A small reversing gear in a toy gearbox needs an axle that hangs from a glass-filled nylon boss. Take the boss's lower face as datum. The boss has a blind hole 0.99 mm in diameter and 2.8 mm deep. Below the face runs the gear, 4.35 mm long with a 1.3 mm bore, and it needs 0.2 mm of end play. The gear must not drop off. It turns at up to 17,000 rpm in grease. If a rotor jams, the teeth push sideways with 1.25 N at 1.1 mm and another 1.25 N at 3.8 mm below the face. 200,000 are needed a year.

The axle has to carry the gear, retain it and stop at the right depth, all in one piece. A cold-headed pin in 304 stainless does that without machining.

- **Head:** 2 mm across and 0.4 mm thick. The gear rests on it.
- **Journal:** 1.2 mm in diameter and 4.55 mm long, which is the gear plus its 0.2 mm of play. It leaves 0.1 mm in the bore.
- **Shank:** 1.0 mm in diameter and 2.8 mm long, knurled to grip the nylon. It stops on the floor of its hole, which sets the depth.

The shank is weakest at the boss's face. If both tooth forces act the same way, the moment is 1.25 x (1.1 + 3.8) = 6.1 N mm. On a 1.0 mm section that is 62 MPa, well within 304.

The part in CadQuery (millimetres):

```python
"""Idler pin. The idler rests on its head; its thinner end is knurled, where the frame's boss grips it.

The knurl is drawn plain, at the diameter before knurling. The origin is on the head's upper face,
4.55 mm below the boss's lower face, and +Z runs up into the boss.
"""

import cadquery as cq

WALL = 0.85
RUN = 0.2
FACE = 1.5
PINION_FLOOR = 0.6
GEAR_CLEAR = 0.5
END_FLOAT = 0.3
HEAD_T = 0.4
MOTOR_Z = 33.9
MOTOR_SHAFT_L = 5
IDLER_PIN_D = 1.2
IDLER_SHANK_D = 1
IDLER_SHANK_L = 2.8
IDLER_HEAD_D = 2
PINION_Z = MOTOR_Z - MOTOR_SHAFT_L - PINION_FLOOR
SHAFT_GEAR_Z = PINION_Z - GEAR_CLEAR - 2 * END_FLOAT - FACE
TUBE_GEAR_Z = MOTOR_Z - WALL - GEAR_CLEAR - END_FLOAT - FACE
IDLER_BOSS_Z = TUBE_GEAR_Z - GEAR_CLEAR
IDLER_L = IDLER_BOSS_Z - RUN - SHAFT_GEAR_Z
IDLER_PIN = [(0, -HEAD_T), (IDLER_HEAD_D / 2 - 0.2, -HEAD_T), (IDLER_HEAD_D / 2, 0.15 - HEAD_T), (IDLER_HEAD_D / 2, 0), (IDLER_PIN_D / 2, 0),
             (IDLER_PIN_D / 2, IDLER_L + RUN), (IDLER_SHANK_D / 2, IDLER_L + RUN), (IDLER_SHANK_D / 2, IDLER_L + RUN + IDLER_SHANK_L - 0.15),
             (IDLER_SHANK_D / 2 - 0.1, IDLER_L + RUN + IDLER_SHANK_L), (0, IDLER_L + RUN + IDLER_SHANK_L)]

result = cq.Workplane("XZ").polyline(IDLER_PIN).close().revolve(360, (0, 0, 0), (0, 1, 0))
```
